On top of a fixed post, an 89 mm tube with a 4 mm wall, a control console has to swivel by a quarter turn and be locked by hand; this part is the bearing between them, and 100 are needed a year. Measured from its top face, on which the console's 130 mm wide base plate slides, the console's 69.9 mm spigot reaches 48 mm down and has a 10 mm wide groove, 66 mm in diameter, with its middle at 36 mm. A star knob with an M8 stud, 44 mm long, presses into that groove from the front, an 8 x 24 mm pin 50 mm to the right of the axis, seen from the front, must stand 6 mm above the top face as the end stop, cables pass through the middle, and someone may push the console with 300 N at 610 mm above the face.

A push on the console tips it with 300 × 610 = 183 N m, so the bearing needs a broad face and a long bore. I turn a ring from hollow bar in S235, which welds well to the post.

It is 140 mm across, slightly more than the base plate's width, and 50 mm high to take the whole spigot. The 70 mm bore leaves 0.1 mm of play. The post's tube meets the underside 5.5 mm or more outside the bore, so the weld is away from the running surface. Its shrinkage can still draw in the lower end of the bore and take up the 0.1 mm of play, so the bore is turned to its final 70 mm after welding.

The ring is 35 mm thick radially. That puts the pin's hole in solid metal, with 11 mm to the bore and 16 mm to the rim. At 18 mm depth it leaves 6 mm of the pin standing.

The M8 hole for the knob lies 36 mm below the top. Its outer 18 mm are opened to 9 mm, so only the inner 17 mm are threaded, about two diameters. With the stud tight in the groove, the knob still stands 7 mm clear of the ring.

The model, in CadQuery:

```python
"""Post head. The origin is on the axis at the underside, which is welded to the post; the top face is at z = 50, and the front is toward -y."""

import cadquery as cq

CLEAR = {3: 3.4, 4: 4.5, 5: 5.5, 6: 6.6, 8: 9, 10: 11}  # clearance holes, ISO 273
LEAD_IN = 0.5
POST_HEAD, POST_HEAD_BORE = (140, 50), (70, 50)
LOCK_Z = 14
SWIVEL_PIN_R = 50
LOCK_RELIEF = 18

d, h = POST_HEAD
p = (
    cq.Workplane("XY")
    .circle(d / 2)
    .circle(POST_HEAD_BORE[0] / 2)
    .extrude(h)
    .edges("%CIRCLE")
    .chamfer(LEAD_IN)
)
p = p.copyWorkplane(cq.Workplane("XZ", origin=(0, -d / 2, LOCK_Z))).cboreHole(8, CLEAR[8], LOCK_RELIEF, d / 2)
p = p.copyWorkplane(cq.Workplane("XY", origin=(SWIVEL_PIN_R, 0, h))).cskHole(8, 8 + 2 * LEAD_IN, 90, 18)

result = p
```
